Four of these hold a 3.8 kg screw presenter to the shelf it stands on, two at its front and two at its back.

- The presenter's case has upright walls. Its floor is 6 mm above the shelf, on rubber feet.
- Each wall has M3 threads 14 mm above the shelf.
- The shelf has M4 threads 9 mm out from the wall, in line with them. It ends 18 mm from the wall.
- The M4 screws have 7 mm heads and are driven from above; the M3 heads are 5.6 mm across.
- Positions of the two threads may differ by a few tenths of a millimetre.
- A knock of 100 N on the case, shared by all four, must not bend them for good.
- 800 a year, indoors.

Two threads in faces at right angles ask for an angle bracket. I laser-cut it from 1.5 mm DC01, fold it once and zinc-plate it.

It is 10 mm wide, with a 15 mm foot and a 20 mm upright. The foot points away from the presenter, so a key reaches its screw from above, and it ends 3 mm inside the shelf's edge. The fold has a 1.5 mm inner radius, which ends 2.5 mm short of the M4 head, so the head sits flat.

A fold shifts the holes on either side of it. I therefore make them 4.8 mm for M4 and 3.8 mm for M3, a little larger than usual, and the clip settles against both faces before it is tightened.

A quarter of the knock, 25 N, acts about 13 mm above the foot: 25 × 13 / (10 × 1.5² / 6) = 87 MPa at the fold, which is below the yield of this sheet.

The model, in OpenSCAD:

```openscad
// Presenter clip.

$fn = 96;

// where a bend lies between the holes
BENT_CLEARANCE_3 = 3.8;
BENT_CLEARANCE_4 = 4.8;
SHEET_T = 1.5;
BEND_R = 1.5;
CLIP_W = 10;
CLIP_LEGS = [15, 20];
CLIP_HOLES = [9, 14];

eps = 0.01;

function arc(centre, r, from, to, steps = $fn / 4) =
    [for (i = [0:steps])
        let (a = from + (to - from) * i / steps)
        centre + r * [cos(a), sin(a)]];

// The section of a bent sheet: its outer faces meet at the origin.
module folded(legs, thickness, radius) {
    outer = radius + thickness;
    centre = [-outer, outer];
    polygon(concat(
        [[-legs[0], 0]],
        arc(centre, outer, -90, 0),
        [[0, legs[1]], [-thickness, legs[1]]],
        arc(centre, radius, 0, -90),
        [[-legs[0], thickness]]
    ));
}

// A hole through the sheet, up from z = 0.
module drill(d) {
    translate([0, 0, -eps])
        cylinder(d = d, h = SHEET_T + 2 * eps);
}

difference() {
    rotate([90, 0, 90])
        linear_extrude(CLIP_W, center = true)
            folded(CLIP_LEGS, SHEET_T, BEND_R);

    translate([0, -CLIP_HOLES[0], 0])
        drill(BENT_CLEARANCE_4);
    translate([0, 0, CLIP_HOLES[1]])
        rotate([90, 0, 0])
            drill(BENT_CLEARANCE_3);
}
```
